This is the middle of a round, splash-proof instrument case, 600 a year, between end rings of 64 mm outside diameter. Distances run forward from its rear end. A panel seats on that end, with a 54.9 mm spigot, a 52 x 1.5 O-ring in a 52.6 mm groove at 4 to 6 mm, and a 2 mm radial pin at 1.2 mm that must not turn; it has to be levered out for service. An M60 x 1 ring clamps it. The front cap, also M60 x 1, stops at 130 mm and has a 60.4 mm mouth, 6 mm deep, for a 57 x 1.5 O-ring. Inside lies an optics block with a 27.5 mm radius underside, pulled down by M4 screws at 58 and 96 mm. At 24.5 mm, a quarter turn round, sits an M12 socket with 10.5 mm flats and a 15 mm flange, earthed through the bore, where a saddle rounded to 27.5 mm radius gives its nut a flat seat. The case rests on a block from 52 to 102 mm, and 50 N presses down 200 mm from the rear.

I turn it from 6061 tube, 64 mm outside and 55 mm inside. The seal groove sets the wall: at 58 mm diameter it leaves 1.5 mm. The load there is small: 50 N x 68.5 mm over a section modulus of 3670 mm³ gives 0.9 MPa.

The rear mouth opens to 56 mm and tapers to 55 mm, so the panel's O-ring is squeezed gradually. The 2.2 mm pin notch and the two levering notches stay within that wider mouth, where the seal doesn't touch them.

A flat 20 mm seat is milled for the socket, 29.5 mm from the axis. It sinks the flange about flush with the outside and leaves 2 mm of wall at its thinnest. The hole has flats 10.7 mm apart, which keep the socket from turning. The M4 holes are 4.5 mm. The rear thread has a runout groove. The outside is anodised black; the bore is masked, because the earth path needs bare metal.

The part in FreeCAD (millimetres):

```python
"""Body tube. z runs forward from its rear end; the _Y values count from 9 mm behind that end."""

import FreeCAD as App
import Part
from FreeCAD import Vector

CASE_D = 64
REAR_SEAM_Y = 22
LINE_Y = 41
CAP_Y = 139
GRIP_W = 0.6
GRIP_D = CASE_D - 0.6
CASE_BORE = 55
CASE_M = 60
SPIGOT_L = 13
SEAL_W = 2  # grooves for cords of 1.5
M4_CLEAR = 4.5
MOUNT_Y = 86
MOUNT_SCREWS = [(-19, 0), (19, 0)]
BODY_Y = REAR_SEAM_Y - SPIGOT_L
BODY_FRONT = CAP_Y - BODY_Y
BODY_L = BODY_FRONT + SPIGOT_L
PILOT_D, PILOT_L, MOUTH_D, LEAD_IN = 58.6, 2.5, CASE_BORE + 1, 1.5  # the panel's seal passes clear of the notches
KEY_NOTCH_W, PRY_W, PRY_H = 2.2, 5, 1.2  # one notch for the panel's pin, two to lever the panel out
# diameter, z and, where the corner is chamfered, the chamfer's size
BODY_OUT = [(PILOT_D, 0), (PILOT_D, PILOT_L), (CASE_M, PILOT_L + 0.7), (CASE_M, SPIGOT_L), (CASE_D, SPIGOT_L, 0.3),
            (CASE_D, BODY_FRONT, 0.3), (CASE_M, BODY_FRONT), (CASE_M, BODY_L, 0.7)]
BODY_IN = [(MOUTH_D, 0, 0.2), (MOUTH_D, PILOT_L), (CASE_BORE, PILOT_L + LEAD_IN), (CASE_BORE, BODY_L, 0.3)]
# grooves: diameter, start, width
BODY_RELIEF, CAP_SEAL = (58, SPIGOT_L - SEAL_W, SEAL_W), (58, BODY_FRONT + LEAD_IN, SEAL_W)
BODY_LINE = (GRIP_D, LINE_Y - BODY_Y, GRIP_W)
SOCKET_Y = 33.5
SOCKET_SEAT_D = 20
SOCKET_SEAT_X = 29.5
SOCKET_M = 12
SOCKET_FLATS = 10.5
SOCKET_HOLE_D, SOCKET_HOLE_FLATS = SOCKET_M + 0.2, SOCKET_FLATS + 0.2


def half_section(outside, inside):
    corners = outside + inside[::-1]
    places = [Vector(c[0] / 2, 0, c[1]) for c in corners]
    points = []
    for i, corner in enumerate(corners):
        p = places[i]
        if len(corner) == 3:
            for q in (places[i - 1], places[(i + 1) % len(places)]):
                points.append(p + (q - p).normalize() * corner[2])
        else:
            points.append(p)
    return Part.Face(Part.makePolygon(points + points[:1]))


def cut_grooves(shape, *grooves):
    for d, z, width in grooves:
        ring = Part.makeCylinder(d, width, Vector(0, 0, z)).cut(Part.makeCylinder(d / 2, width, Vector(0, 0, z)))
        shape = shape.cut(ring)
    return shape


body = half_section(BODY_OUT, BODY_IN).revolve(Vector(0, 0, 0), Vector(0, 0, 1), 360)
body = cut_grooves(body, BODY_LINE, BODY_RELIEF, CAP_SEAL)
body = body.cut(Part.makeBox(CASE_D, PRY_W, PRY_H, Vector(-CASE_D / 2, -PRY_W / 2, 0)))
body = body.cut(Part.makeBox(KEY_NOTCH_W, 4, PILOT_L, Vector(-KEY_NOTCH_W / 2, MOUTH_D / 2 - 2, 0)))

seat = Vector(-SOCKET_SEAT_X, 0, SOCKET_Y - BODY_Y)
body = body.cut(Part.makeCylinder(SOCKET_SEAT_D / 2, 5, seat, Vector(-1, 0, 0)))
socket_hole = Part.makeCylinder(SOCKET_HOLE_D / 2, 5, seat, Vector(1, 0, 0)).common(
    Part.makeBox(5, SOCKET_HOLE_FLATS, SOCKET_SEAT_D, seat - Vector(0, SOCKET_HOLE_FLATS / 2, SOCKET_SEAT_D / 2)))
body = body.cut(socket_hole)

for x, _ in MOUNT_SCREWS:
    start = Vector(0, -CASE_BORE / 2 + 6, MOUNT_Y + x - BODY_Y)
    body = body.cut(Part.makeCylinder(M4_CLEAR / 2, 12, start, Vector(0, -1, 0)))

result = body.removeSplitter()
Part.show(result)
```
